An upright shaft joins a plastic crown gear to the propeller hub of a toy quadcopter. Heights z are from the motor's axis, in mm.

- Two sintered bushes, bore 1.54, stand at z = -5.23 to -3.23 and 4.1 to 6.1. Below the lower one is a closed floor.
- The gear's hub spans z = -3.15 to 3.9 and is pressed on from below. A thrust washer, bore 1.6, lies on top of it.
- The washer and the upper bush go on from above.
- The propeller's plastic hub starts at z = 7.7 and is pressed on last. A screw's tip comes down to z = 12.
- Both plastic bores will be made to suit the shaft.
- Torque 5.1 N mm at 7,200 rpm; lift 0.45 N.
- The air carries dust. 800,000 are needed a year.

The order of assembly decides the steps. The journals are 1.5 mm for the bushes. The gear's seat, from z = -2.6 to 3.4, is 1.6 mm, so the gear slides freely over the lower journal before it grips. From z = 7.9 up, the hub's seat drops to 1.3 mm, so the washer and upper bush pass over it without being scratched.

Strength is no issue: at 1.3 mm the torsion is 16 x 5.1 / (π x 1.3³) = 12 MPa. Wear in dusty bushes is, so the shaft is steel, hardened, with ground journals. At 800,000 a year it is headed from wire, which wastes almost nothing, and the two seats get a rolled knurl to bite into the plastic.

It runs from z = -5 to 11.6, clear of the floor below and the screw above. Both ends have a 0.2 mm chamfer to lead the parts on.

The model, in FreeCAD:

```python
"""Rotor shaft."""

import FreeCAD as App
import Part
from FreeCAD import Vector

SHAFT_D, SHAFT_Z, SHAFT_POINT = 1.5, (-5, 11.6), 0.2
GEAR_SEAT_D, GEAR_SEAT_Z, HUB_SEAT_D = 1.6, (-2.6, 3.4), 1.3  # washer and upper bush pass over the hub's seat; both seats are knurled and drawn smooth
HUB_NECK_Z = 7.7


def turned(profile):
    """A profile in (radius, z), revolved about z."""
    points = [Vector(r, 0, z) for r, z in profile]
    face = Part.Face(Part.makePolygon(points + points[:1]))
    return face.revolve(Vector(0, 0, 0), Vector(0, 0, 1), 360)


def shaft_profile(journal_d):
    """(radius, z) from the lower end: a journal, the gear's seat, a journal, the hub's seat."""
    (z0, z1), journal, gear, hub = SHAFT_Z, journal_d / 2, GEAR_SEAT_D / 2, HUB_SEAT_D / 2
    seat = [(r, z) for r, z in zip((journal, gear, gear, journal), sorted(GEAR_SEAT_Z * 2)) if journal < gear]
    return [(0, z0), (SHAFT_D / 2 - SHAFT_POINT, z0), (journal, z0 + SHAFT_POINT + journal - SHAFT_D / 2), *seat,
            (journal, HUB_NECK_Z - 2 * (journal - SHAFT_D / 2)), (hub, HUB_NECK_Z + SHAFT_D - HUB_SEAT_D), (hub, z1 - SHAFT_POINT), (hub - SHAFT_POINT, z1), (0, z1)]


result = turned(shaft_profile(SHAFT_D))
Part.show(result)
```
